This part fixes a 0.8 kg touchscreen to the front column of a delivery robot.

Datum: the front face of the column's two aluminium posts, at the centre of the fixing pattern.

- Posts: M5 slot nuts at ±40 mm across and ±18 mm up.
- A thin plastic skin lies over the posts and may carry no load. Its outside is a cylinder of 560 mm radius about an upright axis, with its crown 11 mm ahead of the datum. It has 14 mm holes at the nuts and a 24 mm hole in the middle for the screen's lead.
- Screen: its flat back leans back 7°. Four 4.5 mm holes on a 75 mm square have their centre 33 mm ahead of the datum and 0.6 mm above it. That wall is 3 mm thick.
- The lead must stay hidden.
- A guest may push with 50 N at the screen's top edge, 138 mm above the middle of that square.
- 120 a year.

One side has to clear a curved skin and the other leans by 7°. At 120 a year, one sintered and painted PA12 piece gives both faces without tooling or a stack of wedges.

Four 13 mm spigots pass through the skin's 14 mm holes and stand on the posts, and the body stays 0.5 mm off the skin, so the skin carries nothing. M5 × 10 screws sit deep in the spigots on 5.2 mm of nylon.

A 50 N push at the top edge pulls on the two lower screws with 50 × (138 − 18) / 36 = 167 N, or 83 N each. Under a 9.5 mm head that shears 155 mm² of nylon at about 0.5 MPa.

The body is 100 mm square, with a 60 × 92 mm opening that hides the lead. The side walls are 20 mm thick and hold both the spigots and four 5 mm holes for M4 heat-set inserts, so the screen can be taken off repeatedly.

CAD program (FreeCAD, mm):

```python
"""Screen mount, drawn where it sits on the robot: the datum is at x = 0, y = -226.04, z = 1020; ahead is -y and up is +z."""

import FreeCAD as App
import Part
from FreeCAD import Vector

PLATE = 3.04
CLEAR = {2: 2.4, 2.2: 2.5, 2.5: 2.9, 2.9: 3.3, 3: 3.4, 4: 4.5, 4.2: 4.6, 5: 5.5, 6: 6.6}
END_R = 560
BAY_Y = 203
POST_FACE = BAY_Y + PLATE
COLUMN_Y = 237
POST = (40, 20)
POST_Y = POST_FACE + POST[1] / 2
SCREEN_T = 22
SCREEN_Y, SCREEN_Z, SCREEN_TILT = -276, 1063, 7
VESA = 75
MOUNT = 100
MOUNT_DROP = 40
MOUNT_Z = 1020
MOUNT_SCREWS = (40, 18)
MOUNT_SPIGOT = 13
GAP = 0.5


def four(x, y):
    return [(x, y), (-x, y), (-x, -y), (x, -y)]


SCREEN = App.Placement(Vector(0, SCREEN_Y, SCREEN_Z), App.Rotation(Vector(1, 0, 0), 90 - SCREEN_TILT))


def rod(d, start, end):
    """A cylinder from one point to another."""
    way = end - start
    return Part.makeCylinder(d / 2, way.Length, start, way)


def along_z(d, points, z0, z1):
    return [rod(d, Vector(x, y, z0), Vector(x, y, z1)) for x, y in points]


def along_y(d, points, y0, y1):
    return [rod(d, Vector(x, y0, z), Vector(x, y1, z)) for x, z in points]


def slab(outline, z0, z1, on):
    """Extrudes a sketch between two heights above a plane."""
    solid = outline.translated(Vector(0, 0, z0)).extrude(Vector(0, 0, z1 - z0))
    return solid.transformed(on.toMatrix())


def rounded(w, h, r, at):
    arcs = [
        Part.makeCircle(r, Vector(at[0] + x, at[1] + y, 0), Vector(0, 0, 1), 90 * i, 90 * i + 90)
        for i, (x, y) in enumerate(four(w / 2 - r, h / 2 - r))
    ]
    edges = []
    for arc, following in zip(arcs, arcs[1:] + arcs[:1]):
        edges += [arc, Part.makeLine(arc.Vertexes[-1].Point, following.Vertexes[0].Point)]
    return Part.Face(Part.Wire(edges))


MOUNT_HOLES = [(x, MOUNT_Z + z) for x, z in four(*MOUNT_SCREWS)]
VESA_HOLES = [(x, y - MOUNT_DROP) for x, y in four(VESA / 2, VESA / 2)]

back = SCREEN * App.Placement(Vector(0, 0, -SCREEN_T), App.Rotation())
post = -POST_Y - POST[1] / 2

part = slab(rounded(MOUNT, MOUNT, 10, (0, -MOUNT_DROP)), -40, 0, back)
part = part.cut(slab(rounded(MOUNT - 40, MOUNT - 8, 6, (0, -MOUNT_DROP)), -40, 0, back))
part = part.cut(along_z(2 * (END_R + GAP), [(0, END_R - COLUMN_Y)], 0, 1200))
part = part.fuse(along_y(MOUNT_SPIGOT, MOUNT_HOLES, post, post - 14)).removeSplitter()
part = part.cut(along_y(CLEAR[5], MOUNT_HOLES, post, post - 6))
part = part.cut(along_y(10.2, MOUNT_HOLES, post - 5.2, post - 60))
inserts = along_z(5, VESA_HOLES, 0, -8)  # for heat-set inserts M4
part = part.cut([hole.transformed(back.toMatrix()) for hole in inserts])

result = part.removeSplitter()
Part.show(result)
```
